- Carries the light of an indicator lamp from a circuit board up to a pinhole in a controller's deck, and fills the pinhole.
- Datum: lamp centre on the board's upper face; z up (mm).
- Deck: underside at z 7.5, top at z 10.5. The pinhole tapers from 2.0 across at the underside to 1.2 at the top.
- Lamp: surface-mounted, needs a free space 3 across and 1.2 high.
- A moving key's edge passes 3.1 from the axis, from z 5.7 to 7.2.
- Dropped into the upturned deck before the board goes on; nothing else holds it.
- No load but its own weight. Indoors.
- Two per controller: 60,000 a year.

The part must be clear and small, and stay in place without glue. I mould it in polycarbonate as a plain round pin, 10.4 mm tall, trapped between board and deck with 0.1 mm of play.

The tip follows the pinhole's taper, from 1.8 mm down to 1.1 mm across, and ends 0.1 mm below the deck's surface. A shoulder at z 7.4 stops it from being pushed out through the hole. The stem below is about 3 mm across, which leaves some 1.6 mm to the moving key.

The foot widens to 5.4 mm so that the pin stands upright on the board. It has narrowed again by z 2.6, well below the key. A recess 3 mm across and 1.3 mm deep in the foot fits over the lamp, so the pin rests on the board and not on the lamp.

The part in CadQuery (millimetres):

```python
"""Light pipe. It stands on the board over the lamp, and its frosted tip fills the pinhole."""

import cadquery as cq

WALL = 3
DECK = 56.5
CEILING = DECK - WALL
MOUNT_Z = 46
LAMP_D = 1.2


def turned(*profile):
    """A solid of revolution about Z from (radius, height) corners."""
    return cq.Workplane("XZ").polyline(profile).close().revolve(360, (0, 0, 0), (0, 1, 0))


tip, shoulder, top = LAMP_D / 2 - 0.05, CEILING - MOUNT_Z - 0.1, DECK - MOUNT_Z - 0.1

result = turned((0, 1.3), (1.5, 1.3), (1.6, 0), (2.7, 0), (2.6, 2.3), (1.5, 2.6), (1.4, shoulder), (tip + 0.35, shoulder), (tip, top), (0, top))
```
